Moulded plastic propeller blades for a cargo drone need a core that carries their pull to the pivot and shifts their mass forward against flutter. We want each blade section's centre of mass near 29% of the chord.

Put the datum at the pivot, x toward the tip, y toward the leading edge. The blade ends at x = 664. Its root is 40 mm wide and 14 mm thick to x = 44, and round behind the pivot, with a flat at x = -19. Beyond that the blade thins to about 7 mm at x = 152 and 6 mm at x = 632, and its sections are pitched by up to 22 degrees. The leading edge lies at y = 44 at x = 184, 38 at 312, 27 at 504 and 20 at 632.

The core turns on a 14 mm steel sleeve. The mould holds it there and on a 4 mm pin at x = 22. Farther out, pairs of 2.5 mm mould pins press on its two faces, on its middle line at x = 192, 336, 480 and 608, so it must be solid there. Pull at the pivot reaches 10 kN at 2,600 rpm. Left-hand and right-hand blades are needed, 2,400 in all each year, for outdoor use.

Steel gives both strength and forward weight, and a flat strip can be turned over to serve either hand. I cut it by laser from hard 301 spring sheet, 2.5 mm thick, which leaves plastic on both sides even in the thin outer blade.

The head is 34 mm wide round a 14.1 mm hole, so 2 to 3 mm of plastic covers its edges. The sleeve bears on it with 10,000/(14.1 × 2.5) = 284 MPa. This hole and the one for the mould's 4 mm pin are reamed in a jig.

Beyond the root the strip swings forward and follows the leading edge 4 to 7 mm behind it, out to x = 632. It is 9.5 mm wide at x = 200 and 6 mm at the end, narrow enough to lie flat inside the pitched sections.

Thirty-one 3 mm holes let the melt run through and lock the blade on. At x = 200 such a hole leaves 16 mm². Even the full 10 kN would make 615 MPa there, against a yield of about 950.

CAD program (FreeCAD, mm):

```python
"""Blade tang."""

import math
import FreeCAD as App
import Part
from FreeCAD import Vector

CUFF_L = 44
BLADE_HOLE = 14.1
TANG_T = 2.5
TANG_R = 17
TANG_PIN = 4
TANG_PIN_X = 22
TANG_KEY, TANG_KEY_XS = 3, range(136, 617, 16)          # the melt runs through these holes and locks the blade on the tang
BLADE_ROWS = (     # station, leading edge, trailing edge, thickness, pitch angle, camber in % of the chord, the tang's front and back
    (24, 17, -17, 13, 0, 0, 17, -17), (56, 21, -22, 13, 0, 0, 18, -5), (88, 30, -36, 9, 9, 2, 24, 6), (120, 39, -54, 7.4, 16.5, 4, 32.5, 20),
    (152, 43, -67, 7, 21, 5, 36.5, 26), (184, 44, -72, 7, 22, 5, 37.5, 28), (216, 43, -66, 7, 21.5, 4.5, 36.5, 27), (312, 38, -54, 7, 19, 2.5, 32, 23),
    (408, 32, -46, 7, 17.5, 1.5, 27, 18), (504, 27, -39, 6.8, 15.5, 1, 22, 14), (600, 22, -31, 6.2, 14, 1, 18, 11), (632, 20, -28, 6, 13.5, 1, 16, 10),
    (664, 13, -22, 3.5, 13, 1, 10, 5))


def make_holes(*groups):
    """Round holes, in groups of (diameter, places)."""
    return [Part.makeCylinder(d / 2, 2 * TANG_T, Vector(x, y, -TANG_T)) for d, places in groups for x, y in places]


def blade_row(x):
    """The section at a station."""
    k = min(sum(row[0] <= x for row in BLADE_ROWS), len(BLADE_ROWS) - 1)
    a, b = BLADE_ROWS[k - 1], BLADE_ROWS[k]
    return [u + (v - u) * (x - a[0]) / (b[0] - a[0]) for u, v in zip(a, b)]


def on_tang(x):
    """The tang's middle at a station."""
    return x, sum(blade_row(x)[6:]) / 2


def rounded_path(points, radii):
    """Edges along the points, with an arc at each inner point that has a radius."""
    edges, start = [], points[0]
    for before, p, after, r in zip(points, points[1:], points[2:], radii[1:]):
        if r:
            a, b = (before - p).normalize(), (after - p).normalize()
            half = a.getAngle(b) / 2
            t = r / math.tan(half)
            middle = p + (a + b).normalize() * (r / math.sin(half) - r)
            edges.append(Part.LineSegment(start, p + a * t).toShape())
            edges.append(Part.Arc(p + a * t, middle, p + b * t).toShape())
            start = p + b * t
        else:
            edges.append(Part.LineSegment(start, p).toShape())
            start = p
    edges.append(Part.LineSegment(start, points[-1]).toShape())
    return edges


def corner_radius(x):
    """The outline's corner radius at a station."""
    if x == BLADE_ROWS[-2][0]:
        return 2
    if 1 <= x <= CUFF_L:
        return 5
    if CUFF_L < x < TANG_KEY_XS[0]:
        return 40
    return 0


def make_blade_tang():
    """Turned over, it serves the clockwise blade."""
    rows, shoulder = BLADE_ROWS[1:-1], CUFF_L - 3
    back, front = ([(row[0], row[k]) for row in rows] for k in (7, 6))
    corners = [(0, -TANG_R), (shoulder, -TANG_R), (shoulder, back[0][1]), *back, *front[::-1], (0, TANG_R)]
    points = [Vector(x, y, -TANG_T / 2) for x, y in corners]
    outline = rounded_path(points, [corner_radius(x) for x, y in corners])
    outline.append(Part.Arc(points[-1], Vector(-TANG_R, 0, -TANG_T / 2), points[0]).toShape())
    tang = Part.Face(Part.Wire(outline)).extrude(Vector(0, 0, TANG_T))
    keys = [on_tang(x) for x in TANG_KEY_XS]
    holes = make_holes((BLADE_HOLE, [(0, 0)]), (TANG_PIN, [(TANG_PIN_X, 0)]), (TANG_KEY, keys))
    return tang.cut(holes).removeSplitter()


result = make_blade_tang()
Part.show(result)
```
